A bearing pedestal and a gear reducer stand side by side on a welded steel plate and share one shaft, so their axes must be brought to one height at assembly. The reducer's axis is 72 mm above the plate and the pedestal's nominally 71.54 mm above its own sole, which measures 132 × 40 mm; along it, from the middle, two 8 mm dowels stand at 43 mm and two M8 screws at 56 mm on either side. Up to 9 kN passes through the joint, which lies in silty fresh water, and 120 are fitted a year.

The difference in height is 72 − 71.54 = 0.46 mm, so the part is a flat shim of that nominal thickness. The plate is welded and never quite flat, so the fitter picks the shim that lets the shaft turn freely.

It covers the whole sole, 132 × 40 mm. The screws then clamp the pedestal flat instead of bending its foot, and 9 kN spread over some 5,000 mm² is under 2 MPa.

All four holes are 9 mm. They clear screws and dowels alike, so the dowels alone locate the pedestal. Between neighbouring holes 4 mm of metal remains.

Stainless 316 keeps its thickness in a wet joint, where rust would lift plain steel. Laser cutting from shim stock gives every thickness from one drawing.

The part in FreeCAD (millimetres):

```python
"""Pedestal shim."""

import FreeCAD as App
import Part
from FreeCAD import Vector

CLEAR = {3: 3.4, 4: 4.5, 5: 5.5, 6: 6.6, 8: 9, 10: 11, 12: 13}
PEDESTAL_W = 40
PEDESTAL_SCREW = 56
PEDESTAL_DOWEL = 43
SHIM_T = 0.46  # picked at assembly, to bring the pedestal in line with the reducer's hollow shaft

PEDESTAL_L = 2 * PEDESTAL_SCREW + 20

shim = Part.makeBox(PEDESTAL_L, PEDESTAL_W, SHIM_T, Vector(-PEDESTAL_L / 2, -PEDESTAL_W / 2, 0))
corners = [e for e in shim.Edges if e.BoundBox.ZLength > SHIM_T / 2]
shim = shim.makeFillet(2, corners)

holes = [
    Part.makeCylinder(CLEAR[8] / 2, SHIM_T + 2, Vector(k * y, 0, -1))
    for y in (PEDESTAL_SCREW, PEDESTAL_DOWEL)
    for k in (-1, 1)
]

result = shim.cut(holes)
Part.show(result)
```
